- Four of these form the scissors that carry steering from an aircraft's nose strut to its sliding axle.
- Two equal pairs, upper and lower, meet at a knee. The pivots at strut and axle stand 55 mm from the strut's axis, and move between 169 and 235 mm apart.
- All pins are 8 mm. Each link holds one pin fast at one end and turns on the next pin at the other.
- Across the leg, the upper pair lies outside a lug 29.8 mm wide. The lower pair lies outside a block 42 mm wide. At the knee the upper pair fits inside the lower.
- Steering torque: 60 N m at most.
- Open to spray and stones.
- Needed: 48 a year.

Nesting sets the thickness. Between a 29.8 mm lug and a pair that starts 42 mm apart, each upper plate has just over 6 mm. I use 6 mm everywhere, so one part fills all four places.

The pins are 150 mm apart. With the leg fully extended, two links span 235 of a possible 300 mm, so the knee stays well bent and can't snap straight. It then stands 148 mm from the strut's axis, and 60 N m makes about 400 N across it. In a pair with nothing between its plates, one plate takes all of that, since the plates slide freely on the pins they turn on and can only push against what lies beside them. Counted as a cantilever, that plate sees about 510 MPa beside its fixed pin, and over 900 MPa across the pin's hole, where 11 mm of width is left. 7075-T6 yields near 500 MPa, so such a pair is too weak.

So each pair gets an aluminium block between its plates, 90 mm long and 20 mm high, midway between the pins: 30 mm wide in the upper pair, 42.2 mm in the lower. I ask the nose leg's designer for both blocks, and no link goes on a leg without them. Each plate has two 5.5 mm holes for M5 screws into the block, on its centre line, 40 and 110 mm from the fixed pin. Class 12.9 screws, tightened to 8 N m, clamp with about 8 kN each, and at a friction of 0.15 two of them hold 2.4 kN. The pair then bends as one: its plates, 36 mm apart from middle to middle in the upper pair, pull and push with 1.7 kN at most. A plate bends alone only over the last 30 mm at each end. There 400 N makes 12 N m, or about 185 MPa across the pin's hole; the 1.7 kN adds 26 MPa, and it stays under 220 MPa.

The shape is flat, so it is cut by water jet, screw holes and all, and only the two pin holes are reamed. A laser would leave fine cracks in the edge of 7075. One is 0.02 mm under 8 mm and grips its pin; the other is 0.05 mm over and turns. The plate is 18 mm wide at its ends and 26 mm at the middle.

CAD program (FreeCAD, mm):

```python
"""Torque link. A pin is pressed into the end at the origin; the other end turns on the next pin."""

import math
import FreeCAD as App
import Part
from FreeCAD import Vector

LINK = 150
DOWEL_GRIP = 0.02


def outline(*corners):
    """A flat face through corners (x, y, radius)."""
    edges, ends = [], []
    for before, corner, after in zip(corners[-1:] + corners[:-1], corners, corners[1:] + corners[:1]):
        p, r = Vector(corner[0], corner[1], 0), corner[2]
        a, b = ((Vector(q[0], q[1], 0) - p).normalize() for q in (before, after))
        half = a.getAngle(b) / 2
        start, end = p + a * (r / math.tan(half)), p + b * (r / math.tan(half))
        middle = p + (a + b).normalize() * (r / math.sin(half) - r)
        ends.append((start, middle, end))
    for p, q in zip(ends, ends[1:] + ends[:1]):
        edges.append(Part.Arc(*p).toShape())
        edges.append(Part.LineSegment(p[2], q[0]).toShape())
    return Part.Face(Part.Wire(edges))


def through(points, d, thickness):
    return [Part.makeCylinder(d / 2, thickness + 2, Vector(x, y, -thickness / 2 - 1)) for x, y in points]


def plate(shape, thickness, bores):
    """A flat piece, half of its thickness to each side of z = 0."""
    flat = shape.translated(Vector(0, 0, -thickness / 2)).extrude(Vector(0, 0, thickness))
    return flat.cut(bores)


LINK_PLATE = 6
LINK_PIN = 8
BLOCK_SCREWS, BLOCK_HOLE = (40, 110), 5.5  # x of the M5 screws into the block between a pair's plates; their clearance holes

shape = outline((-9, -9, 8.9), (LINK / 2, -13, 100), (LINK + 9, -9, 8), (LINK + 9, 9, 8), (LINK / 2, 13, 100), (-9, 9, 8.9))

result = plate(shape, LINK_PLATE, through([(0, 0)], LINK_PIN - DOWEL_GRIP, LINK_PLATE) + through([(LINK, 0)], LINK_PIN + 0.05, LINK_PLATE)
               + through([(x, 0) for x in BLOCK_SCREWS], BLOCK_HOLE, LINK_PLATE))
Part.show(result)
```
